- One sheet of a servo motor's stator; the stack is 78.75 mm long. Angles are from +x, about the axis.
- Twelve coils, one round each tooth, the first on +x: 40 turns of 0.85 mm wire each, wound in place by needle over 0.25 mm slot liners.
- The eight-pole rotor is 51 mm across its band and turns at up to 5,000 rpm. Each tooth carries 0.74 mWb.
- Housing bore 90 mm; the stack is shrunk in and needs 0.1 mm of grip.
- A 4 mm key pin at 90 degrees reaches in to 43.3 mm from the axis.
- End insulators have three 1.8 mm pegs at 40.8 mm radius, at 0, 120 and 240 degrees.
- Weld seams join the stack and must not touch the housing.
- 900,000 a year.

Nine hundred thousand sheets a year call for a progressive stamping die. Four pole pairs at 5,000 rpm mean 333 Hz, so I choose M270-35A, 0.35 mm thick, to limit eddy losses.

The bore is 52 mm, which leaves a 0.5 mm gap. Teeth are 7 mm wide: 0.74 mWb / (7 × 78.75 mm²) = 1.34 T. The fluxes of neighbouring teeth are 120 electrical degrees apart, so the yoke between them carries up to 1/√3 of a tooth's flux, 0.43 mWb, and its narrowest place, 4.15 mm at the slot's middle, sees about 1.3 T. Slot mouths of 2.6 mm let the wire in. Slot corners have 1 mm radii, so that liners bed without a sharp fold.

The outside is 90.1 mm for the shrink fit. Everything cut into the yoke lies behind a tooth, where it disturbs the flux least: four weld notches that keep the beads sunk, three 2 mm peg holes, and a key notch 4.2 mm wide that starts at 43 mm and clears the pin's tip by 0.3 mm.

The model, in CadQuery:

```python
"""Stator lamination."""

import math
import cadquery as cq

SLOTS, STATOR_D, STATOR_BORE, SHRINK_FIT = 12, 90, 52, 0.1
SHEET = 0.35
TOOTH_W, SHOE_AT, YOKE_AT, SLOT_MOUTH, SLOT_R = 7, 27.5, 39.5, 2.6, 1
WELD_NOTCH_D, WELD_NOTCHES, WELD_ANGLE = 3, 4, 30
KEY_NOTCH_W, KEY_NOTCH_AT, KEY_NOTCH_R = 4.2, 43, 0.5
PEG_HOLE = 2
PEG_AT = 40.8
PEGS = 3


def polar(radius, angle):
    return radius * math.cos(math.radians(angle)), radius * math.sin(math.radians(angle))


PEG_POINTS = [polar(PEG_AT, k * 360 / PEGS) for k in range(PEGS)]


def flank_point(at, side):
    """Where a tooth flank meets the shoe or the yoke, for a slot that lies on +x."""
    angle = 180 / SLOTS - math.degrees(math.atan2(TOOTH_W / 2, at))
    return polar(math.hypot(at, TOOTH_W / 2), side * angle)


def slot_shapes():
    """The twelve slots. Tooth 0 lies on +x."""
    to_corner = 1 / math.cos(math.pi / SLOTS)
    slot = (
        cq.Workplane("XY")
        .polyline([
            flank_point(SHOE_AT, -1),
            flank_point(YOKE_AT, -1),
            (YOKE_AT * to_corner, 0),
            flank_point(YOKE_AT, 1),
            flank_point(SHOE_AT, 1),
            (SHOE_AT * to_corner, 0),
        ])
        .close()
        .extrude(SHEET)
        .edges("|Z")
        .filter(lambda e: abs(e.Center().y) > 1)
        .fillet(SLOT_R)
        .val()
    )
    return (
        cq.Workplane("XY")
        .polarArray(0, 180 / SLOTS, 360, SLOTS)
        .eachpoint(lambda loc: slot.moved(loc))
    )


key_notch = (  # runs over the key pin
    cq.Workplane("XY")
    .center(0, KEY_NOTCH_AT + KEY_NOTCH_W / 2)
    .rect(KEY_NOTCH_W, KEY_NOTCH_W)
    .extrude(SHEET)
    .edges("|Z")
    .fillet(KEY_NOTCH_R)
)

slot_mouths = (
    cq.Workplane("XY")
    .polarArray(SHOE_AT + 0.5, 180 / SLOTS, 360, SLOTS)
    .rect(7, SLOT_MOUTH)
    .extrude(SHEET)
)

weld_notches = (  # the weld beads lie sunk, behind a tooth
    cq.Workplane("XY")
    .polarArray(STATOR_D / 2, WELD_ANGLE, 360, WELD_NOTCHES)
    .circle(WELD_NOTCH_D / 2)
    .extrude(SHEET)
)

peg_holes = cq.Workplane("XY").pushPoints(PEG_POINTS).circle(PEG_HOLE / 2).extrude(SHEET)

result = (
    cq.Workplane("XY")
    .circle((STATOR_D + SHRINK_FIT) / 2)
    .circle(STATOR_BORE / 2)
    .extrude(SHEET)
    .cut(slot_shapes())
    .cut(slot_mouths)
    .cut(weld_notches)
    .cut(peg_holes)
    .cut(key_notch)
)
```
